Between the two cast halves of a bench instrument's housing runs a seam that must keep out spilled water and ethanol at up to about 90 °C. Seen from above, the seam's outside is 158 mm wide at the front, 156 from 171 mm back to the rear, and 265 long, with 5 mm corners; from the front it climbs 39 mm over those 171 mm, then runs level. The lower half has a groove 2.1 wide and 1.2 deep, starting 0.9 in from the outside. The upper half's edge is a flat 2.4 wide, and stops 1 mm above the lower one when four screws are tight. We need 15,000 seals a year.

The screws close the halves onto hard stops, so the seal's height alone sets its squeeze. Closed, the space is 1.2 + 1 = 2.2 mm high. A ring 2.85 mm high is squeezed by 0.65 mm, or 23%, enough to take up casting error without asking much of four screws.

It is 1.7 mm wide in the 2.1 mm groove, with 1.4 mm of that under the upper half's flat edge. The groove leaves 0.1 mm free outside and 0.3 mm inside, and the open 1 mm gap gives the rubber somewhere to bulge.

Soft silicone, 30 Shore A, suits the heat and the low closing force. I mould it as one closed ring already bent to the seam. A cut cord would need a joint, which is a leak path, and would have to be coaxed round the corners and the bend at assembly.

CAD program (build123d, mm):

```python
"""Gasket. Soft silicone, 30 Shore A, squeezed by 23% when the halves meet their hard stops.

The seam's front is at y = -129, and the upper half's edge there at z = 12.
"""

from math import radians, tan
from build123d import *

HALF_W = 79
NOSE_Y = -129
REAR_Y = 136
CORNER_R = 5
DRAFT = 1.5
SEAM_NOSE_Z, SEAM_Z, KINK_Y, SEAM_GAP = 12, 51, 42, 1
PLATE_Z = 86
GROOVE_H = 1.2
GASKET = (1, 2.7)
SQUEEZE = 0.65


def half_width(z):
    return HALF_W - (z - SEAM_NOSE_Z) * tan(radians(DRAFT))


def seam_z(y):
    return min(SEAM_Z, SEAM_NOSE_Z + (SEAM_Z - SEAM_NOSE_Z) * (y - NOSE_Y) / (KINK_Y - NOSE_Y))


def under_seam(lift=0):
    """All that lies below the upper housing's edge, raised by lift."""
    with BuildPart() as part:
        with BuildSketch(Plane.YZ):
            Polygon((-200, -60), (200, -60), *[(y, seam_z(y) + lift) for y in (200, KINK_Y, -200)], align=None)
        extrude(amount=150, both=True)
    return part.part


def seam_band(inset, low, high, corners=(NOSE_Y, KINK_Y, REAR_Y)):
    """A plate with the outline of the seam, bent like it, from low to high above it."""
    side = [(half_width(seam_z(y)) - inset, min(max(y, NOSE_Y + inset), REAR_Y - inset)) for y in corners]
    with BuildPart() as part:
        with BuildSketch() as plan:
            Polygon(*side, *[(-x, y) for x, y in side[::-1]], align=None)
            fillet([v for v in plan.vertices() if abs(v.Y - KINK_Y) > 1], CORNER_R - inset)
        extrude(amount=PLATE_Z)
        add(under_seam(high), mode=Mode.INTERSECT)
        add(under_seam(low), mode=Mode.SUBTRACT)
    return part.part


def seam_ring(outer, inner, low, high):
    with BuildPart() as ring:
        add(seam_band(outer, low, high))
        add(seam_band(inner, low - 1, high + 1), mode=Mode.SUBTRACT)
    return ring.part


result = seam_ring(*GASKET, -SEAM_GAP - GROOVE_H, SQUEEZE)
```
